This upright shaft turns a sample holder in vacuum at 30 rpm and brings cooling water to it. No seal may part water from vacuum.

Heights from the chamber roof's outer face, up positive:
- Holder's hub: starts at -62.3, threaded M20 x 1.5 up to -37, M5 set screw at -31.
- Two magnetic poles, 7 long, bore 20.2, from 4.5 and from 15.5. They hold magnetic fluid in the gap round the shaft.
- Two 6004 bearings (20 x 42 x 12), from 24.5 and from 38.5, with a 2 mm spacer between their outer rings.
- Belt pulley, bore 20, M5 set screw at 72.5.
- Sensor disc, bore 20, M5 set screw at 124.
- Rotary union: seat at 131, G1/4 thread 10 long, 6 mm lance down to -52.3.

Water is at 10 to 25 °C and up to 3 bar. The belt pulls with 9 N m / 31.8 mm = 283 N. 30 a year.

Water and vacuum are kept apart by solid metal: the 11 mm bore is gun-drilled from the top and ends blind, its point 5 above the lower end. Water comes down the lance and returns through the 2.5 mm space round it. The holder screws straight onto this cooled end.

The shaft closes the poles' magnetic circuit, so it must be magnetic as well as proof against water. 17-4PH is both. Four grooves under each pole, 1 wide and 1 deep, leave narrow lands, which hold the fluid.

It is turned, then the lands and bearing seats are ground together, so that the fluid's gap stays even. A 24 mm collar, 2 thick, spaces the bearings' inner rings as the spacer does the outer ones.

At -31 a neck of 17.6 lets the thread run out and takes the set screw. Flats serve the other two screws. Stress is low: 283 N x 28 / 714 mm³ = 11 MPa at the upper bearing.

The model, in OpenSCAD:

```openscad
// Stage shaft. Its water bore is blind, so that no seal parts water from vacuum; the holder is screwed on its cooled end.

$fn = 96;
eps = 0.01;

G_QUARTER = 13.16;  // ISO 228 pipe thread
G_QUARTER_TAP_DRILL = 11.8;
DRILL_POINT = 0.18;  // of the diameter, at 140 degrees
SLIP = 0.02;
SEAT_TIGHT = 0.005;
CZ = 974;
FLANGE_H = 420;
TOP_Z = CZ + FLANGE_H / 2;
CENTRE_HOLE = 3.4;
TRAY_Z = 1106;
TRAY_T = 4;
STAGE_Z = TRAY_Z + TRAY_T + 0.2;
STAGE_T = 13;
HUB_SINK = 1.5;
SHAFT_D = 20;
SHAFT_Z0 = STAGE_Z + STAGE_T - HUB_SINK;
SHAFT_Z1 = 1315;
SHAFT_CHAMFER = 1;
HUB_SCREW_Z = 1153;
SHAFT_FLOOR = 7;
SHAFT_PILOT = 22;
SHAFT_NECK = 17.6;
POLE_ZS = [4.5, 15.5];
POLE_T = 7;
TOOTH_PITCH = 1.5;
TOOTH_GROOVE = 1;
SPACER_T = 2;
STAGE_BEARING_ZS = [24.5, 38.5];
SHAFT_COLLAR = 24;
PLATE_Z = 1270;
PLATE_T = 12;
PLATE_TOP = PLATE_Z + PLATE_T;
BELT_Z = 1256.5;

STAGE_BEARING_T = 12;  // 6004
STAGE_BEARING_TOP = STAGE_BEARING_ZS[1] + STAGE_BEARING_T;
HUB_BORE = 11;
UNION_THREAD = 12;
TOOTH_GROOVE_ZS = [for (z = POLE_ZS, k = [0:3]) z + (POLE_T - TOOTH_GROOVE) / 2 + (k - 1.5) * TOOTH_PITCH];
STAGE_SCREW_ZS = [BELT_Z, PLATE_TOP + 26];
STAGE_FLAT = 9.5;
STAGE_FLAT_L = 8;
NECK_ZS = [for (s = [-1, 1]) HUB_SCREW_Z - TOP_Z + s * STAGE_FLAT_L / 2];  // the thread runs out here, and the holder's set screw bears

z0 = SHAFT_Z0 - TOP_Z;
z1 = SHAFT_Z1 - TOP_Z;
r = SHAFT_D / 2;

module boss(d, z0, z1) {
    translate([0, 0, z0]) cylinder(d = d, h = z1 - z0);
}

// A round bar with both ends chamfered.
module bar(d, z0, z1, c) {
    rotate_extrude()
        polygon([
            [0, z0], [d / 2 - c, z0], [d / 2, z0 + c],
            [d / 2, z1 - c], [d / 2 - c, z1], [0, z1]
        ]);
}

// A blind hole, down from z, that ends in the drill's point.
module drilled(d, z, depth) {
    rotate_extrude()
        polygon([
            [0, z + eps], [d / 2, z + eps],
            [d / 2, z - depth], [0, z - depth - DRILL_POINT * d]
        ]);
}

// The ring that a groove with floor radius r0 takes off the shaft.
module groove(r0, z0, z1) {
    rotate_extrude()
        translate([r0, z0]) square([r + 1 - r0, z1 - z0]);
}

difference() {
    union() {
        bar(SHAFT_D - SLIP, z0, z1, SHAFT_CHAMFER);
        boss(SHAFT_D + SEAT_TIGHT, STAGE_BEARING_ZS[0], STAGE_BEARING_TOP);
        boss(SHAFT_COLLAR, STAGE_BEARING_ZS[1] - SPACER_T, STAGE_BEARING_ZS[1]);
    }

    for (z = TOOTH_GROOVE_ZS)
        groove(r - TOOTH_GROOVE, z, z + TOOTH_GROOVE);

    // water bore
    drilled(HUB_BORE, z1, z1 - z0 - SHAFT_FLOOR);

    // centre hole
    translate([0, 0, z0 - eps])
        cylinder(r1 = CENTRE_HOLE / 2 + eps, r2 = 0, h = CENTRE_HOLE / 2 + eps);

    groove(SHAFT_NECK / 2, NECK_ZS[0], NECK_ZS[1]);

    // union's thread
    drilled(G_QUARTER_TAP_DRILL, z1, SHAFT_PILOT);
    boss(G_QUARTER, z1 - UNION_THREAD, z1 + eps);

    // flats for the set screws
    for (z = STAGE_SCREW_ZS)
        translate([STAGE_FLAT, -r, z - TOP_Z - STAGE_FLAT_L / 2])
            cube([r + 1 - STAGE_FLAT, 2 * r, STAGE_FLAT_L]);
}
```
